Moving with a pump's tilting plate, this pin slides the sleeve of a torque limiter by 2.3 mm and bears up to 300 N from its spring. It screws into an M8 x 1 hole, 10 mm long, in a bracket inside the pump. From the bracket's face, the limiter's mounting face is 22 mm away, the sleeve's axis 38 mm, and the end of the limiter's 10 mm clearance hole 43 mm. The pin is fitted from outside through an 18 mm window before the limiter is pushed on blind, its sleeve offering a groove 6.1 mm wide; oil surrounds it, and a year's need is 1,000.

The pin must be tightened deep inside the pump, then find a groove that nobody can see. So its middle is a 10 mm hexagon, 21 mm long, which a socket reaches through the window. The hexagon ends 1 mm short of the limiter, because its corners wouldn't enter the 10 mm hole.

From there a 6 mm tip runs on to 42 mm, 4 mm past the sleeve's axis. It has 0.1 mm of play in the groove, and a 1.5 mm chamfer leads it in.

At the root of the tip, 300 N x 17 mm gives about 240 MPa. At the bracket the bending is larger, 300 N x 38 mm = 11.4 Nm. There the hexagon's shoulder, tightened against the bracket, supports the pin beside its threaded neck. The thread goes in with thread locker, because if the pin worked loose, its 6.4 mm neck would bear that bending alone, at about 440 MPa.

The tip rubs in the groove at every change of stroke. I turn the pin from hexagon bar in 16MnCr5 and carburise and grind only the tip.

CAD program (build123d, mm):

```python
"""Feedback pin."""

from collections import namedtuple
from math import radians, tan
from build123d import *

Z = Vector(0, 0, 1)
M8F = (8, 1)
M16F, M20F, M24F = (16, 1.5), (20, 1.5), (24, 1.5)
SAE4, SAE10 = (11.11, 1.27), (22.23, 1.814)  # 7/16-20 UNF and 7/8-14 UNF ports
PortSeal = namedtuple("PortSeal", "mouth depth angle neck relief inner cord")
PORT_SEALS = {M8F: PortSeal(9.1, 1.6, 12, 6.4, 2, 6.1, 1.6), SAE4: PortSeal(12.45, 2.4, 12, 9.25, 2.4, 8.92, 1.83),
              M16F: PortSeal(17.8, 2.4, 15, 13.8, 3, 13.3, 2.2), M20F: PortSeal(21.8, 2.4, 15, 17.8, 3, 17.3, 2.2),
              SAE10: PortSeal(23.9, 2.5, 15, 19.6, 3.2, 19.18, 2.46), M24F: PortSeal(25.8, 2.4, 15, 21.8, 3, 21.3, 2.2)}
PAD_Y = 92
LUG_Y = (-70, -60)
FEEDBACK_D = 6
FEEDBACK_POINT = 1.5
FEEDBACK_AF = 10
FEEDBACK_THREAD = 10
LIMITER = Vector(0, -108, -78)


def rod(d, z0, z1, mode=Mode.ADD):
    with Locations((0, 0, (z0 + z1) / 2)):
        Cylinder(d / 2, abs(z1 - z0), mode=mode)


def spun(*corners):
    """The solid that a closed line of (diameter, z) sweeps about z."""
    return Solid.revolve(Face(Wire.make_polygon([(d / 2, 0, z) for d, z in corners])), 360, Axis.Z)


def hexagon(flats, z0, z1, mode=Mode.ADD):
    """A hexagon with its corners turned off at 30 degrees, or a hexagon socket."""
    with BuildPart(mode=Mode.PRIVATE) as prism:
        with BuildSketch(Plane.XY.offset(z0)):
            RegularPolygon(flats / 2, 6, major_radius=False)
        extrude(amount=z1 - z0)
        if mode == Mode.ADD:
            add(spun((0, z0), *hexagon_blank(flats, z0, z1), (0, z1)), mode=Mode.INTERSECT)
    add(prism.part, mode=mode)


def hexagon_blank(flats, z0, z1):
    small, large = 0.96 * flats, 1.16 * flats
    bevel = (large - small) / 2 * tan(radians(30))
    return [(small, z0), (large, z0 + bevel), (large, z1 - bevel), (small, z1)]


def stud(thread, length):
    """A male thread under z = 0, with its relief and its chamfer."""
    d, root, relief = thread[0], PORT_SEALS[thread].neck, PORT_SEALS[thread].relief
    add(spun((0, 0), (root, 0), (root, -relief), (d, -relief), (d, (d - root) / 2 - length), (root, -length), (0, -length)))


def rims(part, *circles):
    """The round edges of a part at these (diameter, z)."""
    return [e for e in part.edges().filter_by(GeomType.CIRCLE)
            if any(abs(2 * e.radius - d) < 0.01 and (e.arc_center - Z * z).length < 0.01 for d, z in circles)]


FEEDBACK_HEX, FEEDBACK_L = PAD_Y + LUG_Y[0] - 1, LUG_Y[0] - LIMITER.Y + 4

with BuildPart() as pin:
    hexagon(FEEDBACK_AF, 0, FEEDBACK_HEX)
    rod(FEEDBACK_D, FEEDBACK_HEX, FEEDBACK_L)
    chamfer(rims(pin, (FEEDBACK_D, FEEDBACK_L)), FEEDBACK_POINT)  # finds the sleeve's groove as the limiter goes on
    stud(M8F, FEEDBACK_THREAD)

result = pin.part
```
